Twelve M4 cap screws of class 12.9 hold the elbow reducer to a cast aluminium web, and their heads would dig in. I need something between heads and web that spreads the load.

Measure from the joint's axis. The screws stand on a 38 mm circle, their heads are 7 mm across and 4 mm high, and the web's holes are 4.5 mm. Each screw pulls 6.4 kN. Two 4 mm dowels on a 23 mm circle slide loosely in the web and must not creep out on this side. The milled seat is 45.6 mm across. A motor's flat side lies 8 mm above the seat, and the heads need to stay well clear of it. The joint's leads pass nearby, and everything is greasy but enclosed. One per robot, 500 robots a year.

Bare heads would bear on π/4 × (7² − 4.5²) = 22.6 mm² each, and 6,400 / 22.6 = 283 MPa is too much for cast aluminium. One ring under all twelve spreads the load over more of the seat.

It is 45 mm outside, which just covers the heads and drops into the 45.6 mm seat. The bore is 18 mm. The dowels reach inward to a radius of 9.5 mm and the ring to 9 mm, so it shuts them in completely. The screw holes are 4.2 mm, closer than the web's, which gives the heads more steel to sit on.

The ring is 1.9 mm thick, so the heads end 8 − 1.9 − 4 = 2.1 mm from the motor. Spring steel resists denting at that thickness. It is a flat shape, so it is laser cut, then tumbled and blackened.

CAD program (FreeCAD, mm):

```python
"""J3 screw ring."""

import FreeCAD as App
import Part
from FreeCAD import Vector

SHEET = 1.9
CUP_25 = {"out_pcd": 38, "out_count": 12, "out_screw": 4}
J3_RING = (45, 18, SHEET)  # a steel ring spreads the output screws' load over the casting, and keeps the dowels in: outside, bore, thickness


def screw_ring(u, outside, bore, thick):
    washer = Part.makeCylinder(outside / 2, thick)
    holes = [Part.makeCylinder(bore / 2, thick)]
    for i in range(u["out_count"]):
        turn = App.Rotation(Vector(0, 0, 1), i * 360 / u["out_count"])
        centre = turn.multVec(Vector(u["out_pcd"] / 2, 0, 0))
        holes.append(Part.makeCylinder(1.05 * u["out_screw"] / 2, thick, centre))
    return washer.cut(holes)


result = screw_ring(CUP_25, *J3_RING)
Part.show(result)
```
